- The round upper floor of a robot's base. It carries about 17 kg of trunk, arms and head, and the electronics. Make 20 a year.
- Datum: centre; x left, y rear.
- Below: four posts, M6 screws from above, at (±130, ±45).
- Trunk feet: M6 at x = ±80, y = −60, 0, 60. A push on the trunk adds 25 N m.
- Computer: M4 on a 75 mm square round (0, −96), screwed from below.
- Power board: M3, 150 × 76 mm, round (0, 117). USB hub: M3 at (−109, ±61).
- Fan at (128, 0): 57 mm airway, M4 on a 50 mm square.
- Skirt brackets: M4 at radii 164 and 178, at 25, 70, 110, 155, 205, 232, 308 and 335 degrees from x. Their legs hang down at radius 199.
- Cable bundles with plugs pass at (±122, ±90), through 40 mm or more.

Almost everything here screws down from above, and nuts underneath would be out of reach once the base is closed. So the plate itself holds the threads: 6 mm of 6061-T6 gives an M6 thread one diameter and the M4 and M3 threads more. Only the posts and the computer get clearance holes.

It stays flat and is laser cut, then tapped and anodised. At 372 mm across it ends 8 mm beyond the outer bracket screws and 13 mm inside the brackets' legs.

Strength is ample. A backward push is the worst, since the posts stand only 90 mm apart that way: 25/0.09 = 278 N, or 139 N on each. A quarter of the 17 kg adds 42 N. Together these 181 N bend the 50 mm between foot and post by 9 N m, which a strip 60 mm wide takes at about 25 MPa.

Four 44 mm cable holes let plugs through and still leave 12 mm to the rim. They have room for a rubber edging.

The part in build123d (millimetres):

```python
"""Deck. z counts up from the floor, so its underside lies at z = 274."""

from build123d import *

X, Y, Z = Vector(1, 0, 0), Vector(0, 1, 0), Vector(0, 0, 1)
SIDES = {1: "left", -1: "right"}
CLEAR = {2: 2.4, 3: 3.4, 4: 4.5, 5: 5.5, 6: 6.6}
SHEET = 3
PLATE = 6
NECK_ROLL_Z = 908
BASE_Z = 112
POSTS = [(x, y) for x in (-130, 130) for y in (-45, 45)]
DECK_Z, DECK_T, DECK_R = 274, PLATE, 186
DECK_TOP = DECK_Z + DECK_T
DECK_WAYS, DECK_WAY_D = [(k * 122, y) for k in SIDES for y in (-90, 90)], 44  # cable holes
COMPUTER_Y = -96
HUB_X = -109
HUB_SCREW = 61
VESA = 75
FAN_X = 128
FAN_WAY = 57
FAN_HOLES = 50
SKIRT_SCREWS = {"Skirt half": (205, 232, 308, 335), "Left skirt quarter": (25, 70), "Right skirt quarter": (110, 155)}  # angles
SKIRT_ANGLES = [angle for angles in SKIRT_SCREWS.values() for angle in angles]
SKIRT_FOOT = (164, 178)
COLUMN_D = 60
FOOT_HOLES = [(80, y) for y in (-60, 0, 60)]
ELBOW_REACH = 36
HEAD_PLATE_Z = NECK_ROLL_Z + ELBOW_REACH
HEAD_TOP = HEAD_PLATE_Z + SHEET
STANDOFF = 8
BOARDS = {"Power board": (160, 86, 150, 76), "Wheel board": (170, 76, 160, 66), "Servo board": (134, 60, 90, 50), "Head board": (110, 56, 100, 46)}
POWER_Y, SERVO_BOARD_Z, HEAD_BOARD_Y = 117, 655, 44


def frame(origin, z=Z, x=X):
    return Plane(origin, x_dir=x, z_dir=z).location


def grid_of(a, b, z=0):
    return [Vector(i * a / 2, j * b / 2, z) for i in (-1, 1) for j in (-1, 1)]


def spot(place, *point):
    """A point of a placed piece, in the frame that it is placed in."""
    return (place * Pos(*point)).position


def rounds(way, spots, d, length, mode=Mode.ADD):
    """Cylinders that start at the spots and run along way."""
    with Locations(*[Plane(p, z_dir=way) for p in spots]):
        Cylinder(d / 2, length, align=(Align.CENTER, Align.CENTER, Align.MIN), mode=mode)


def holes(way, spots, d, depth):
    rounds(way, spots, d, depth, Mode.SUBTRACT)


def board_holes(name, z=0):
    return [spot(BOARD_PLACES[name], *p) for p in grid_of(*BOARDS[name][2:], z)]


BOARD_PLACES = {"Power board": frame((0, POWER_Y, DECK_TOP + STANDOFF)), "Wheel board": frame((0, 0, BASE_Z - STANDOFF), -Z),
                "Servo board": frame((0, COLUMN_D / 2 + STANDOFF, SERVO_BOARD_Z), Y, -X), "Head board": frame((0, HEAD_BOARD_Y, HEAD_TOP + STANDOFF))}


def round_about(spots, angles, z):
    return [Vector(*p, z).rotate(Axis.Z, a) for a in angles for p in spots]


with BuildPart() as deck:
    rounds(Z, [(0, 0, DECK_Z)], 2 * DECK_R, DECK_T)
    holes(Z, [(*p, DECK_Z) for p in DECK_WAYS], DECK_WAY_D, DECK_T)
    holes(Z, [(FAN_X, 0, DECK_Z)], FAN_WAY, DECK_T)
    holes(Z, [p + X * FAN_X for p in grid_of(FAN_HOLES, FAN_HOLES, DECK_Z)], 4, DECK_T)
    holes(Z, [(*p, DECK_Z) for p in POSTS], CLEAR[6], DECK_T)
    holes(Z, [(k * x, y, DECK_Z) for k in SIDES for x, y in FOOT_HOLES], 6, DECK_T)
    holes(Z, round_about([(r, 0) for r in SKIRT_FOOT], SKIRT_ANGLES, DECK_Z), 4, DECK_T)
    holes(Z, [p + Y * COMPUTER_Y for p in grid_of(VESA, VESA, DECK_Z)], CLEAR[4], DECK_T)  # VESA 75
    holes(Z, [(HUB_X, k * HUB_SCREW, DECK_Z) for k in SIDES] + board_holes("Power board", -STANDOFF - DECK_T), 3, DECK_T)

result = deck.part
```
